- Stops the air ring of a tool changer from turning with the tool, and holds the end of an air hose.
- Datum: tool face z = 0, on the tool axis; z runs toward the wrist.
- Wrist housing: painted barrel, 63 mm across, standing still from z = 51.1 up. It can't be drilled. A 12 mm hook-and-loop strap goes round it, centred at z = 57.5.
- Air ring's stay: a 6 mm rod along z, 56 from the axis at 90°, ending at z = 73. It sits in a rubber grommet for a 9 mm hole in a 2.5 mm panel.
- Hose clip: M4 screw and nut, 54 from the axis at 150°, z = 65.75, its axis level and pointing to 195°.
- Load: 0.8 N m of seal drag about the tool axis, either way.
- Splashes. 2,000 a year.

The drag of 0.8 N m is 0.8 ÷ 0.056 = 14 N at the rod. The barrel may not be drilled, so the strap must hold the part by friction, with 0.8 ÷ 0.0315 = 25 N round the barrel. A curved seat spans 80° of the barrel and fills the strap's width.

Just above the strap a flat plate, 2.5 mm thick to suit the grommet, reaches out to the rod. Its eye is 16 mm across. In a strip that wide, 14 N over the 24.5 mm to the barrel gives about 3 MPa, little for PA6-GF30.

Injection moulding makes seat, plate and clip lug in one piece, with 1° of draft on the seat and the lug. The lug is 14 mm wide and stands 4 mm above and below the plate. A window 7.2 mm wide behind it keeps the M4 nut from turning. The lug's hole lies across the mould's pull, so it is drilled afterwards in a jig.

CAD program (CadQuery, mm):

```python
"""Torque arm. It carries the end of the hose's wrist loop, and keeps the swivel ring from turning with the tool:
the seals' drag of 0.8 N m is 14 N at its eye, whose grommet takes the run-out."""

import math
import cadquery as cq

FITTING_REACH = 56
TOOL_STRAP = (57.5, 12)
HOSE_SCREW = 4
WRIST_CLIP_RADIUS = 54
WRIST_CLIP_ANGLE = 150
WRIST_CLIP_FACING = 195
STAY_ANGLE = 90
STAY_D = 6
TORQUE_WALL, TORQUE_DRAFT, TORQUE_EYE = 2.5, 1, 16
CLIP_LUG, NUT_WINDOW = (14, 4), (7.2, 4.5)  # width, and height on each side of the arm; width and length
SEAT_ANGLE, SEAT_SPAN, TORQUE_ROOTS = 110, 80, (78, 140)  # in degrees round the barrel
STAY_GROMMET = (STAY_D - 0.4, 9, 13, TORQUE_WALL)  # bore, groove, outside, panel
TORQUE_ARM_Z = TOOL_STRAP[0] + TOOL_STRAP[1] / 2 + 1
CLEARANCE = {1.6: 1.8, 2: 2.2, 2.5: 2.9, 3: 3.4, 4: 4.5, 6: 6.6}
BARREL_D = 63


def tan(angle):
    return math.tan(math.radians(angle))


def polar(radius, angle, z=0):
    return cq.Vector(radius * math.cos(math.radians(angle)), radius * math.sin(math.radians(angle)), z)


STAY = polar(FITTING_REACH, STAY_ANGLE)
WRIST_CLIP = cq.Plane(polar(WRIST_CLIP_RADIUS, WRIST_CLIP_ANGLE), polar(1, WRIST_CLIP_FACING), (0, 0, 1))
WRIST_CLIP_HOLE = cq.Plane(WRIST_CLIP.toWorldCoords((0, 0, TORQUE_ARM_Z + TORQUE_WALL / 2)), (0, 0, 1), WRIST_CLIP.xDir)


def torque_arm_moulding():
    r, back, low = BARREL_D / 2, BARREL_D / 2 + TORQUE_WALL, TOOL_STRAP[0] - TOOL_STRAP[1] / 2
    lean = (TORQUE_ARM_Z - low) * tan(TORQUE_DRAFT)
    seat = (
        cq.Workplane("XZ")
        .polyline([(r + lean, low), (back - lean, low), (back, TORQUE_ARM_Z), (r, TORQUE_ARM_Z)])
        .close()
        .revolve(360, (0, 0, 0), (0, 1, 0))
    )
    # Draft on the seat's ends
    for side in (-1, 1):
        angle = SEAT_ANGLE + side * (SEAT_SPAN / 2 - 90)
        end = cq.Plane((0, 0, TORQUE_ARM_Z), polar(1, angle + 90), polar(1, angle, tan(TORQUE_DRAFT)))
        seat = seat.intersect(cq.Workplane(end).rect(200, 200).extrude(200))

    lug_ends = [WRIST_CLIP.toWorldCoords((-TORQUE_EYE / 2, side * CLIP_LUG[0] / 2)) for side in (-1, 1)]
    plane = cq.Workplane("XY", origin=(0, 0, TORQUE_ARM_Z))
    barrel = plane.circle(r).extrude(TORQUE_WALL)
    eye = plane.center(STAY.x, STAY.y).circle(STAY_GROMMET[1] / 2).extrude(TORQUE_WALL)
    window = (
        cq.Workplane(WRIST_CLIP)
        .workplane(offset=TORQUE_ARM_Z)
        .center(-TORQUE_WALL - NUT_WINDOW[1] / 2, 0)
        .rect(NUT_WINDOW[1], NUT_WINDOW[0])
        .extrude(TORQUE_WALL)
        .edges("|Z")
        .fillet(0.2)
    )
    plate = (
        cq.Workplane("XY", origin=(0, 0, TORQUE_ARM_Z))
        .polyline([polar(r, TORQUE_ROOTS[0]), STAY, *lug_ends, polar(r, TORQUE_ROOTS[1])])
        .close()
        .offset2D(TORQUE_EYE / 2)
        .extrude(TORQUE_WALL)
        .cut(barrel)
        .cut(eye)
        .cut(window)
    )
    arm = seat.union(plate)

    # The lug for the hose clip
    for z, side in ((TORQUE_ARM_Z, -1), (TORQUE_ARM_Z + TORQUE_WALL, 1)):
        root = cq.Plane(WRIST_CLIP.toWorldCoords((-TORQUE_WALL / 2, 0, z)), WRIST_CLIP.xDir, (0, 0, side))
        arm = arm.union(cq.Workplane(root).rect(TORQUE_WALL, CLIP_LUG[0]).extrude(CLIP_LUG[1], taper=TORQUE_DRAFT))
    return arm


screw_hole = cq.Workplane(WRIST_CLIP_HOLE).circle(CLEARANCE[HOSE_SCREW] / 2).extrude(-(TORQUE_WALL + 1))

result = torque_arm_moulding().cut(screw_hole)
```
